A 25 kg bench furnace has its weight well back, and the rear feet of its base stand 13 mm in front of the rear column's front face. To keep it from tipping backward, two more feet are wanted under the column, and this part holds them and closes the column's lower end. The column is a channel open to the rear, 100 mm wide and 20 mm deep outside, with 3 mm walls and 3 mm inside radii; it ends 20 mm above the bench. The feet are rubber, 25 mm across and 20 mm high. Their centres lie 34 mm either side of the middle and 26 mm behind the column's front face, and their M5 screws reach 4.4 mm into whatever is above. When the furnace leans back, its whole weight rests on these two. Quantity: 300 a year.

The new feet stand 39 mm behind the base's own, and the furnace has to lean further before it tips over them. A flat plate is enough to hold them.

It is 94 mm wide, to fit between the column's side walls, with front corners rounded 3 mm to sit in the bends. From the column's front wall it runs 37 mm rearward, 20 mm beyond the column. That covers the feet with 1.5 mm to spare behind them. The rear corners are rounded 12 mm, close to the feet's own radius.

The thread decides the thickness: 4 mm gives an M5 screw five turns, and its tip just comes through. Strength is no issue. Even at the feet's rear rim, 18.5 mm behind the column's edge, the full 245 N gives 4.5 N·m on a section modulus of 94 × 4² / 6 = 251 mm³, or 18 MPa.

I laser cut it from S235 and tap the two holes, so no loose nuts are needed inside the column. The plate is then welded to the column's front and side walls.

CAD program (FreeCAD, mm):

```python
"""Column heel. Closes the column's lower end, and takes the two feet that stand behind its weight."""

import FreeCAD as App
import Part
from FreeCAD import Vector

PLATE = 3  # the column's wall thickness, and the inside radius of its bends
M5 = (5, 0.8)
COLUMN_W = 100
COLUMN_HOLE_X = 34
HEEL_Y, HEEL_D, HEEL_T = 26, 40, 4  # the column's own two feet and their plate
FOOT_H = 20
BOTH = (-1, 1)


def upright_edges(shape, y):
    """The edges parallel to z that stand at the given y."""
    return [
        e for e in shape.Edges
        if e.BoundBox.ZLength > HEEL_T / 2
        and e.BoundBox.XLength < 0.01
        and e.BoundBox.YLength < 0.01
        and abs(e.CenterOfMass.y - y) < 0.01
    ]


heel = Part.makeBox(COLUMN_W - 2 * PLATE, HEEL_D - PLATE, HEEL_T,
                    Vector(PLATE - COLUMN_W / 2, PLATE, FOOT_H))
heel = heel.makeFillet(PLATE, upright_edges(heel, PLATE))
heel = heel.makeFillet(12, upright_edges(heel, HEEL_D))

for s in BOTH:
    heel = heel.cut(Part.makeCylinder(M5[0] / 2, HEEL_T + 2,
                                      Vector(s * COLUMN_HOLE_X, HEEL_Y, FOOT_H - 1)))

result = heel
Part.show(result)
```
